Between a spring toggle and a row of contact rotors, a hub must let the toggle disc run free for 74 degrees, then throw the rotors by 40 degrees and end the throw against two buffers; 20,000 a year, greased. From the rotor axis and the frame plate's inner face (x toward the poles), the plate is 2 thick with a 26 bore that is widened for an arm up to radius 25.8; the disc, at x = -3.6 to -0.2, has an arc slot 6.1 wide at radius 9.5, which reaches from 176 to 250 degrees (between the centres of its ends) when closed, and carries a 5 mm spindle that reaches x = 16.2, and the buffers, at x = -6 to 0, have 8 mm saddles at radius 21.5, at 250 degrees (closed) and 290 (open). The first rotor begins at x = 4.4 with a socket 13.4 deep for six splines, 15.4 / 18.6, whose two wide teeth lie at 35 degrees when closed; with stuck contacts the drive brings 1600 N x 6 mm = 9.6 N m, and the toggle's springs add 2.7, which makes 12.3 N m.

Journal, lug, striker and splines are all plain shapes along one axis, so powder can be pressed to form them together. The sintered steel is hardened, and only the spindle's bore is ground afterwards.

- **Lug:** 6 mm, at radius 9.5, in the disc's arc slot. The slot's end picks it up after the lost motion. At 12.3 N m it takes 12,300 / 9.5 = 1295 N, which bends it with 1295 x 1.8 / 21.2 = 110 MPa.
- **Striker:** an 8 mm stud at radius 21.5, as long as the buffers are thick. Its arm tapers from 14 to 8 and swings in the widened part of the plate's bore. At this radius the stopping force is less than half of what it would be at the lug.
- **Journal:** 25.8 in the plate's 26 bore.
- **Splines:** 13 long. The wide teeth let the rotor go on only with its blades in line.
- **Bore:** 5.05, through the whole 17.2 length. The disc overhangs, and 16 mm of spindle in the hub keeps it square.

The part in OpenSCAD (millimetres):

```openscad
// Output hub. Drawn closed. It runs in the frame plate and drives the first rotor; the striker on its arm ends each throw in a buffer.
// x = 0 is the middle of the mechanism; the frame plate's inner face, from which the brief measures, lies at FRAME_X. Angles run from y toward z.

$fn = 96;
eps = 0.01;

CORNER_R = 0.8;
PLAY = 0.1;
SNUG = 0.05;
// the angle of the wide teeth when closed, and the rotors' throw
ROTOR_CLOSED = 35;
ROTOR_TURN = 40;
JOURNAL = 22;
HUB_DOG_L = 13;
SPLINE_ROOT = 15.4;
SPLINE_TIP = 18.6;
SPLINE_TEETH = 6;
SPLINE_TOOTH = 3.8;
SPLINE_MASTER = 5.4;
SPLINE_R = 0.6;
MECH_W = 43;
FRAME_X = 17.2;
DISC_X = [13.6, 17];
SPINDLE_D = 5;
OUTPUT_D = 26;
LUG_R = 9.5;
LUG_D = 6;
// the output hub's arm
STRIKER_R = 21.5;
STRIKER_D = 8;
STRIKER_ROOT = 14;
BUFFER_T = 6;
LUG_ANGLE = 270 - ROTOR_TURN / 2;

journal = [FRAME_X, MECH_W / 2 - PLAY];

// Two circles, the smaller one out along x, and their tangents.
module lobe(hub_r, end_r, reach) {
    hull() {
        circle(r = hub_r);
        translate([reach, 0]) circle(r = end_r);
    }
}

module round_outer(r) {
    offset(r = r) offset(delta = -r) children();
}

module round_inner(r) {
    offset(r = -r) offset(delta = r) children();
}

// Two wide teeth let a rotor go on only with its blades in line with the others.
module spline() {
    round_inner(SPLINE_R) round_outer(SPLINE_R) {
        intersection() {
            union() {
                for (i = [0 : SPLINE_TEETH / 2 - 1])
                    rotate(i * 360 / SPLINE_TEETH)
                        square([JOURNAL, SPLINE_TOOTH], center = true);
                square([JOURNAL, SPLINE_MASTER], center = true);
            }
            circle(d = SPLINE_TIP);
        }
        circle(d = SPLINE_ROOT);
    }
}

module striker_arm() {
    lobe(STRIKER_ROOT / 2, STRIKER_D / 2, STRIKER_R);
}

module flange() {
    round_inner(CORNER_R) {
        circle(r = OUTPUT_D / 2 - PLAY);
        striker_arm();
    }
}

// The hub's axis, drawn along z, lies along x.
rotate([90, 0, 90])
difference() {
    union() {
        rotate(LUG_ANGLE) {
            translate([0, 0, journal[0]])
                linear_extrude(height = journal[1] - journal[0])
                    flange();

            // striker
            translate([STRIKER_R, 0, FRAME_X - BUFFER_T])
                cylinder(d = STRIKER_D, h = BUFFER_T + eps);

            // lug
            translate([LUG_R, 0, DISC_X[0] + 2 * PLAY])
                cylinder(d = LUG_D, h = FRAME_X - DISC_X[0] - 2 * PLAY + eps);
        }

        translate([0, 0, journal[1] - eps])
            linear_extrude(height = HUB_DOG_L + eps)
                rotate(ROTOR_CLOSED) spline();
    }

    // spindle bore
    translate([0, 0, journal[0] - 1])
        cylinder(d = SPINDLE_D + SNUG, h = journal[1] - journal[0] + HUB_DOG_L + 2);
}
```
